Rain must not enter a drone's body behind its plastic nose piece, which two upright 2 mm screws in 2.3 mm holes hold and which is removed only for repair. The seal lies in a rebate in the nose piece's rim whose outer edge, measured from its lowest line and the middle, runs through (±20, 0), (±39.4, 1.0), (±40, 10.2), (±34.1, 15.9) and (±11, 17.6) mm with rounded corners; it closes against a flange with a land about 0.8 mm wide at its narrowest, made of two shells that meet 3.9 mm up and lean back from there by 0.6° each. The rebate's floor leans with the upper shell and runs into the outer wall with a rounding of 0.4 mm; with this rounding it is only 0.6 mm wide along the bottom, where the nose piece's hollow begins, and 0.8 mm or more elsewhere. The screws are tightened first, then the upper shell comes straight down behind the nose piece. With both in place, 1.05 mm remain between rebate and flange above the seam, and up to 1.13 mm below it, from -20 to +55 °C; 3,000 a year are needed.

The flange changes from one shell to another at the seam, so the seal has to follow a small step under little force. The upright screws don't press on the seal, so the nose piece is pushed back by hand against the lower shell while they are tightened. The upper shell then slides down over the rest of the seal and has to squeeze it on its way, and a hard gasket would stop it. I take soft closed-cell foam, self-adhesive so that it stays in the rebate during assembly. Whether the upper shell's edge slides past without dragging the foam out is still to be tried on the first drones.

The sheet is 1.5 mm thick and is pressed to 1.05 mm, or by 30 %, and at the lowest line to 1.13 mm, or by 25 %. That leaves at least 0.37 mm to take up a step, warped mouldings and the 0.15 mm by which the nose piece can shift on its screws. The band is 1.45 mm wide, more than the narrowest land; its outer edge stands 0.05 mm inside the rebate, so it drops in without buckling. Along the bottom only its outer 0.55 mm lies on the rebate's floor, 0.35 mm of that on the rounding, and is squeezed; the rest hangs over the nose piece's hollow. Whether so narrow a strip keeps the rain out is still to be shown by a spray test on the first drones.

It is one closed ring, without a joint to leak. Laser cutting follows the outline without a die, and a band this narrow isn't dragged out of shape by a blade.

The model, in FreeCAD:

```python
"""Bezel seal, drawn flat: the middle is x = 0, the rebate's lowest line is y = 94.14, and z = 0 lies on the rebate's floor."""

import math
import FreeCAD as App
import Part
from FreeCAD import Vector

NOSE_X = -128
BEZEL_LAP, BEZEL_SEAL = 1, (1.5, 1.5, 1.05)  # behind the bezel's edge lies a foam seal: width, free, fitted
BEZEL_ROWS = [(-126, 42, 93, 113.9), (-130.5, 40.5, 93.2, 112.2), (-133, 35, 93.8, 109.6)]  # x, half width, bottom, top


def legs_of(corners):
    """For each corner: its point, the ways to its neighbours, and how far its rounding reaches along them."""
    points = [Vector(c[0], c[1], 0) for c in corners]
    for k, point in enumerate(points):
        back, on = points[k - 1] - point, points[(k + 1) % len(points)] - point
        reach = min(corners[k][2], 0.48 * back.Length, 0.48 * on.Length)
        yield point, back.normalize(), on.normalize(), reach


def inset(corners, distance):
    """The outline moved inward all round (outward if negative)."""
    turn = math.copysign(1, sum(a[0] * b[1] - b[0] * a[1] for a, b in zip(corners, [*corners[1:], corners[0]])))
    moved = []
    for point, back, on, reach in legs_of(corners):
        first, second = Vector(back.y, -back.x, 0) * turn, Vector(-on.y, on.x, 0) * turn
        shift = (first + second) * (distance / (1 + first.dot(second)))
        moved.append((point.x + shift.x, point.y + shift.y, max(reach - shift.dot(on), 0.25)))
    return moved


def outline(corners):
    """A closed wire through corners (u, v, reach), each rounded by an arc that reaches so far along both sides."""
    edges, ends = [], []
    for point, back, on, reach in legs_of(corners):
        start, end = point + back * reach, point + on * reach
        ends.append((start, end))
        middle = (start + end) * 0.5
        share = (back - on).Length / 2
        edges.append(Part.Arc(start, middle + (point - middle) * (share / (1 + share)), end).toShape())
    lines = [Part.LineSegment(a[1], b[0]).toShape() for a, b in zip(ends, [*ends[1:], ends[0]])]
    return Part.Wire([edge for two in zip(edges, lines) for edge in two])


def face(corners):
    return Part.Face(outline(corners))


def bezel_outline(wide, low, high):
    half = [(wide - 0.6, low + 1, 2), (wide, high - 8, 3), (wide - 6.4, high - 1.7, 3), (11, high, 6)]
    return [(20, low, 6), *half, *[(-y, z, r) for y, z, r in half[::-1]], (-20, low, 6)]


def bezel_seal_outline(step=0):
    a, b = BEZEL_ROWS[:2]
    share = (NOSE_X - BEZEL_SEAL[2] - a[0]) / (b[0] - a[0])
    return inset(bezel_outline(*(u + (v - u) * share for u, v in zip(a[1:], b[1:]))), BEZEL_LAP + step)


wide, free, _ = BEZEL_SEAL
seal = face(bezel_seal_outline(0.05)).extrude(Vector(0, 0, free))
seal = seal.cut(face(bezel_seal_outline(wide)).extrude(Vector(0, 0, free)))

result = seal.Solids[0]
Part.show(result)
```
